- Left side and front post of a fume hood, 990 mm high and 620 deep, standing on a cabinet.
- Datum, in mm: x inward from the outer face, y back from the front, z up from the cabinet.
- Cabinet: M10 bolts from below, x 55, y 118/585.
- Roof: 4.2 screws, x 86, y 75/320/565.
- Back panel: enters from behind, filling everything beyond x 100. It and the weight guides take 4.2 screws at x 86, z 55/195/495/795/935.
- On plane x 100, 4.2 screws: window track y 64, z 58.7/338.7/618.7/898.7; bulkhead y 89, z 780/900; panel brackets y 21, z 619.2/674.2/908.8/963.8. M6 pulley axle: y 69, z 961.7.
- Ceiling: 5 thick, slides in from behind at z 690, reaching x 81.
- Front: two 44.4 valve holes, x 50, z 62/162.
- Side: two handgrips, cut-outs 82.4 x 27.4, y 138/482, z 65.
- Loads: 150 N forward at the top; 119 N on the axle.
- Wiped with bleach and ethanol. 600 yearly.

Nearly every neighbour fastens to this wall, so I fold the post and all the fixing flanges from one sheet. It is 1.2 mm DC01, laser cut, bent and powder coated after welding. About 1.01 m² of sheet weighs 9.5 kg.

- **Post:** the front flange is 100 mm wide and returns 100 mm to the rear. This channel is the column, and its return carries track, brackets, pulley and bulkhead. A valve hole leaves 27.8 mm of post on either side.
- **Other flanges:** they are 98 mm, so they end 2 mm short of the back panel's space and it can slide in.
- **Ceiling notch:** 9 mm high in the rear flange, which gives the 5 mm board 2 mm above and below.
- **Holes:** 3.2 mm where tapping screws cut their own thread, 8.7 for the axle's clinch nut, and 12.5 to centre M10 weld nuts.

The pull puts up to 150 x 990/467 = 318 N on a bolt, before the hood's weight relieves it. The bottom flange's give there has to be tested.

The part in FreeCAD (millimetres):

```python
"""Left wall.

The solid's origin is the middle of the outer face, at y 310, z 495 of the brief's datum.
The places below are first given in the hood's frame: x from its middle, y from its front, z from the floor, 810 under the wall.
"""

import math

import FreeCAD as App
import Part
from FreeCAD import Vector

W, D, H = 1200, 620, 1800
T = 1.2  # all steel panels; every bend has an inside radius of one thickness
UP, REAR, RIGHT = Vector(0, 0, 1), Vector(0, 1, 0), Vector(1, 0, 0)
PILOT = 3.2
CLINCH = 8.7  # hole for an M6 clinch nut
BASE = 810
PULL_L = 90
PULL_W = 35
PULL_RIM = 4
POST = 100
LIP, FLANGE = 100, 98  # a post's inner return, and a wall's other edges
OPEN = W / 2 - POST
HOOD_H, HOOD_Z, POST_X = H - BASE, (H + BASE) / 2, W / 2 - POST / 2
GRIP_DY, GRIP_Z = 172, 875
PANEL_Z = 1403
STOP_Y = 21
ANGLE_L = 90
PORT_D = 44.4
PORT_Z = (972, 872)
LINER = 5
CEILING = 1500
CEILING_X = OPEN + 19
SLAB = 12.7
RIM_Z = BASE + 2 * SLAB
SASH_Y = 44
TRACK_TOP = 1742
PULLEY_D = 50
PULLEY_RIM = 54
PULLEY_Z = H - 1.3 - PULLEY_RIM / 2

# The wall's own frame: x to the rear, y up, z into the hood
WALL = App.Placement(Vector(-W / 2, D / 2, HOOD_Z), App.Rotation(REAR, UP, RIGHT, "ZXY"))
TRACK_Z = (RIM_Z + TRACK_TOP) / 2
AXLE = Vector(-OPEN, SASH_Y + PULLEY_D / 2, PULLEY_Z)
GRIPS = [Vector(-W / 2, D / 2 + dy, GRIP_Z) for dy in (-GRIP_DY, GRIP_DY)]
CAPS = [Vector(-POST_X, 0, z) for z in PORT_Z]
BOLTS = [Vector(-545, y, BASE) for y in (118, D - 35)]
TRACK_SCREWS = [Vector(-OPEN, SASH_Y + 20, TRACK_Z + dz) for dz in (-420, -140, 140, 420)]
BACK_SCREWS = [Vector(-OPEN - 14, D, HOOD_Z + dz) for dz in (-440, 440)]
GUIDE_SCREWS = [Vector(-OPEN - 14, D, HOOD_Z + dz) for dz in (-300, 0, 300)]
BULKHEAD_SCREWS = [Vector(-OPEN, LIP - 11, z) for z in (1590, 1710)]
ANGLE_SCREWS = [Vector(-OPEN, STOP_Y, z + up * (T + ANGLE_L / 2 + x))
                for z, up in ((PANEL_Z, 1), (H, -1)) for x in (-20, 35)]
ROOF_SCREWS = [Vector(-OPEN - 14, y, H) for y in (75, 320, 565)]


def fold(x, height, lip, t):
    """The section, on y = 0, of an edge that bends up from the sheet at x."""
    sides = []
    for r in (t, 2 * t):  # inside and outside of the bends
        k = r * math.sqrt(0.5)
        top = height - 2 * t if lip else height
        side = [Part.Arc(Vector(x, 0, 2 * t - r), Vector(x + k, 0, 2 * t - k), Vector(x + r, 0, 2 * t)),
                Part.LineSegment(Vector(x + r, 0, 2 * t), Vector(x + r, 0, top))]
        if lip:
            side += [Part.Arc(Vector(x + r, 0, top), Vector(x + k, 0, top + k), Vector(x, 0, top + r)),
                     Part.LineSegment(Vector(x, 0, top + r), Vector(x + 2 * t - lip, 0, top + r))]
        sides.append(side)
    inside, outside = sides
    ends = [Part.LineSegment(inside[0].StartPoint, outside[0].StartPoint),
            Part.LineSegment(inside[-1].EndPoint, outside[-1].EndPoint)]
    edges = [c.toShape() for c in inside + outside + ends]
    return Part.Face(Part.Wire(Part.sortEdges(edges)[0]))


def pan(length, width, t=T, **edges):
    """A sheet on z = 0, to outside sizes, whose four edges are folded up.
    Each edge is (height, lip turned in)."""
    turns = {"east": 0, "north": 90, "west": 180, "south": 270}
    x, y = length / 2 - 2 * t, width / 2 - 2 * t
    sheet = Part.makeBox(2 * x, 2 * y, t, Vector(-x, -y, 0))
    folds = []
    for edge, (height, lip) in edges.items():
        a = turns[edge]
        out, half = (y, x) if a % 180 else (x, y)
        section = fold(out, height, lip, t).translated(Vector(0, -half, 0))
        folds.append(section.extrude(Vector(0, 2 * half, 0)).rotated(Vector(0, 0, 0), UP, a))
    return sheet.fuse(folds).removeSplitter()


def drill(spots, way, d, depth=10):
    """Cutters for the holes where the fittings at spots pass."""
    return [Part.makeCylinder(d / 2, 2 * depth, p - way * depth, way) for p in spots]


def pierce(spots, x, y, z):
    """The same for rectangular cut-outs."""
    return [Part.makeBox(x, y, z, p - Vector(x, y, z) / 2) for p in spots]


PULL_HOLE = (PULL_L - 2 * PULL_RIM + 0.4, PULL_W - 2 * PULL_RIM + 0.4)

shell = pan(D, HOOD_H, north=(FLANGE, 0), south=(FLANGE, 0), east=(FLANGE, 0), west=(POST, LIP))

cutters = pierce(GRIPS, 10, *PULL_HOLE)
cutters += pierce([Vector(-OPEN, D, CEILING + LINER / 2)], 2 * (CEILING_X - OPEN + 2), 10, LINER + 4)  # the ceiling slides in here
cutters += drill(BOLTS, UP, 12.5)  # centres a DIN 929 M10 weld nut
cutters += drill([AXLE], RIGHT, CLINCH)
cutters += drill(TRACK_SCREWS + BULKHEAD_SCREWS + ANGLE_SCREWS, RIGHT, PILOT)
cutters += drill(BACK_SCREWS + GUIDE_SCREWS, REAR, PILOT)
cutters += drill(ROOF_SCREWS, UP, PILOT)
cutters += drill(CAPS, REAR, PORT_D)

to_wall = WALL.inverse().toMatrix()
result = shell.cut([c.transformed(to_wall) for c in cutters])
Part.show(result)
```
